- Job: stiffen the post that carries a small wide-angle camera at the rear corner of a mine robot.
- Datum: the foot of the post's outer face, where it meets the visor under it.
- Post: 5052 sheet, 4 mm thick, 48 mm wide, 97 mm high.
- Visor: 5052 sheet, 4 mm, falling outward at 13° and running 75 mm out from the datum at its front edge. Its side edge slants, so in line with the post's middle it runs only 43 mm out.
- The camera hangs on the post's outer face. Its underside is 54 mm above the datum, and it stands out 33 mm.
- Load: 100 N from hanging mesh, inward or outward, at the camera's top, 125 mm above the datum.
- Wet, gritty air.
- 12 a year, one per robot.

The load bends the post about its thin side. Alone, the post sees 12,500 N mm at its foot; over 48 x 4² / 6 = 128 mm³ that is 98 MPa, beside a weld that softens 5052 to a yield of about 90. A rib on the outer face cures this.

It is laser-cut from 3 mm 5052, so it welds to both neighbours and is anodised with them. It runs 26 mm out along the visor and 50 mm up the post, ending just under the camera. Post and rib together are 30 mm deep at the foot, and the stress falls to about 17 MPa. Above the rib the post has 75 mm of lever left, which gives 59 MPa. The rib's narrow upper end may see up to 88 MPa beside its weld, so that spot is to be tested.

The lower edge is cut to the visor's 13°. The outer end is 8 mm high and the top 5 mm wide, so neither weld runs out on a feather edge.

CAD program (CadQuery, mm):

```python
"""Post rib. x runs out from the robot's end wall, y is the height over the ground, and z = 0 is the middle of the rib's thickness.
The brief's datum lies at x = 19, y = 324.4. SENSOR_PANEL is the panel under the visor."""

import math
import cadquery as cq

VISOR_T = 4
GUARD_T = 3
POST_T = 4
POST_OUT = 15
RIB_L, RIB_TOP = 26, 374


class Panel:
    """A hat-shaped panel: how far it stands out, its square edge, its sloping edge at the face, that edge's slope, and its screws' height."""

    def __init__(self, out, square_z, slope_z, slope, screw_z):
        self.out = out
        self.square_z = square_z
        self.slope_z = slope_z
        self.slope = slope
        self.screw_z = screw_z


SENSOR_PANEL = Panel(out=94, square_z=254, slope_z=303, slope=13, screw_z=289)


def tan(degrees):
    return math.tan(math.radians(degrees))


def visor_top(out):
    """Height of the visor's upper face so far from the wall."""
    panel = SENSOR_PANEL
    return panel.slope_z + VISOR_T / math.cos(math.radians(panel.slope)) + (panel.out - out) * tan(panel.slope)


def post_rib_blank():
    root = POST_OUT + POST_T
    return cq.Workplane("XY").polyline([(root, visor_top(root)), (root + RIB_L, visor_top(root + RIB_L)), (root + RIB_L, visor_top(root) + 2), (root + 5, RIB_TOP), (root, RIB_TOP)]).close()


rib = post_rib_blank().extrude(GUARD_T / 2, both=True)

result = rib
```
